On each rear arm the drone carries a satellite antenna with a compass in its head. You are designing the holder that stands on the arm's 40 mm carbon tube. Take the tube's axis as datum, z up, y across the arm.

The antenna is 23 mm in diameter, 59 mm high, and weighs 26 g. It has an M6 stud, 7 mm long, and its foot belongs at z 38. Two 2 mm leads come out of the stud's end and go into a 5 mm hole in the tube's top, straight below.

A lower clamp half, already designed, meets yours with a 1 mm gap at the tube's mid-height. It has M3 threads at y ±26 for M3 x 12 cap screws from above.

Someone will catch the antenna with a sleeve: allow 30 N sideways at its tip, z 97. Sun, rain and spray; 1200 a year.

At 1200 a year a moulding pays, and glass-filled nylon is stiff enough and doesn't disturb the compass. The mould parts at the clamp's split, and the whole inside is cored from the tube's side to 2.5 mm walls; only the wells round the screw heads have thinner ones, of 0.8 mm. The leads drop through that room into the tube.

The clamp is 28 mm long and 66 mm wide, and narrows upward into a round mast of 32 mm at its root. A knock of 30 N at 97 mm gives 2.9 N m. Across the arm it tries to turn the clamp round the tube, and only friction holds it. At 20 mm radius and a friction of 0.2 the two halves must press with 2.9 / (0.02 × 0.2) = 725 N together. Each screw presses on both halves, so each of the two must keep 725 / 4 = 181 N. Tightened to 0.3 N m, an M3 screw starts at about 500 N, which leaves room for the nylon to creep.

The stud goes into an M6 insert, melted into a 13 mm boss. The mast rises 18 mm past the antenna's foot as a collar, 24 mm wide at its mouth. That leaves 0.5 mm round the antenna, so the stud takes the knock alone: 30 N at 59 mm over the foot's 11.5 mm radius pulls it with 154 N, which is little for an M6 insert. The collar catches the antenna only if the stud gives. The screw heads sit in deep wells at z 6, which leaves 5.5 mm of plastic under them and lets the short screws reach the lower half.

The part in CadQuery (millimetres):

```python
"""Antenna mast."""

import math
import cadquery as cq

SIDES = (1, -1)  # left, right
UP = (0, 0, 1)
DOWN = (0, 0, -1)
CLEAR = {3: 3.4, 4: 4.5, 5: 5.5, 6: 6.6}
DRAFT = 1
RIB_DRAFT = 0.6
TUBE_D = 40
TUBE_PLAY = 0.06
SLIP = 0.25
CLAMP_GAP = 1
HOLDER_L, HOLDER_W, HOLDER_SCREW_Y, HOLDER_SEAT = 28, 66, 26, 6
HOLDER_MAST_D, HOLDER_TOP = 31, 56
HOLDER_WALL, HOLDER_BOSS, INSERT_BOSS, INSERT_L, INSERT_HOLES = 2.5, 8.5, 13, 8, {3: 4, 6: 7.05}
GNSS_D = 23
GNSS_SEAT = 38
STUD_D = 6


def outline(length, width, radius, at):
    """A level rectangle round a point, with rounded corners."""
    return cq.Sketch().rect(length, width).vertices().fillet(radius).moved(cq.Location(cq.Vector(*at)))


def taper(length, draft=DRAFT):
    """What a moulded wall leans over this length."""
    return length * math.tan(math.radians(draft))


def peg(at, way, d, length, draft=RIB_DRAFT):
    """A moulded boss or hole, which narrows from its foot on."""
    cone = cq.Solid.makeCone(d / 2, d / 2 - taper(length, draft), length, cq.Vector(*at), cq.Vector(*way))
    return cq.Workplane(obj=cone)


def holder_body(rows, inset=0):
    """A faceted half clamp through level rectangles (z, length, width)."""
    sections = [outline(length - 2 * inset, width - 2.2 * inset, 5 - inset, (0, 0, z)) for z, length, width in rows]
    return cq.Workplane("XY").placeSketch(*sections).loft(ruled=True)


def holder_rows():
    """The mast's rows, from the split on."""
    rim = 5
    return [
        (CLAMP_GAP / 2, HOLDER_L, HOLDER_W),
        (rim, HOLDER_L - 2 * taper(rim), HOLDER_W - 2 * taper(rim)),
        (GNSS_SEAT, HOLDER_L - 8, HOLDER_L),
    ]


def screw_boss(side, split_z, floor):
    """A screw's boss, which narrows from the floor to the split and reaches out through the end wall."""
    inner, outer = HOLDER_SCREW_Y - HOLDER_BOSS / 2, HOLDER_W
    y = side * (inner + outer) / 2
    lean = taper(floor - split_z, RIB_DRAFT)
    radius = HOLDER_BOSS / 2 - 1
    return (
        cq.Workplane("XY")
        .placeSketch(
            outline(HOLDER_BOSS, outer - inner, radius, (0, y, floor)),
            outline(HOLDER_BOSS - 2 * lean, outer - inner - 2 * lean, radius - lean, (0, y, split_z)),
        )
        .loft(ruled=True)
    )


def holder_room():
    """What is cored out from the tube's side, round the bosses of the screws and the antenna's insert."""
    split_z, floor = CLAMP_GAP / 2, GNSS_SEAT - HOLDER_WALL
    room = (
        holder_body(holder_rows(), HOLDER_WALL)
        .union(peg((0, 0, CLAMP_GAP), UP, HOLDER_MAST_D + 1 - 2 * HOLDER_WALL, HOLDER_TOP, DRAFT))
        .intersect(cq.Workplane("XY").box(2 * HOLDER_W, 2 * HOLDER_W, floor, centered=(True, True, False)))
    )
    for side in SIDES:
        room = room.cut(screw_boss(side, split_z, floor)).union(
            peg((0, side * HOLDER_SCREW_Y, split_z), UP, CLEAR[3] + 0.1, HOLDER_SEAT - split_z)
        )
    tube = cq.Workplane("YZ").circle((TUBE_D - TUBE_PLAY) / 2).extrude(2 * HOLDER_L, both=True)
    return (
        room.cut(peg((0, 0, GNSS_SEAT), DOWN, INSERT_BOSS, INSERT_L))
        .union(peg((0, 0, GNSS_SEAT - INSERT_L), UP, INSERT_HOLES[STUD_D], INSERT_L))
        .union(tube)
    )


mast = (
    peg((0, 0, CLAMP_GAP), UP, HOLDER_MAST_D + 1, HOLDER_TOP - CLAMP_GAP, DRAFT)
    .faces(">Z")
    .edges()
    .chamfer(1.5)
    .union(holder_body(holder_rows()))
    .cut(holder_room())
    .cut(peg((0, 0, HOLDER_TOP), DOWN, GNSS_D + 4 * SLIP, HOLDER_TOP - GNSS_SEAT, DRAFT))
)
for side in SIDES:
    mast = mast.cut(peg((0, side * HOLDER_SCREW_Y, GNSS_SEAT), DOWN, 6.9, GNSS_SEAT - HOLDER_SEAT))

result = mast
```
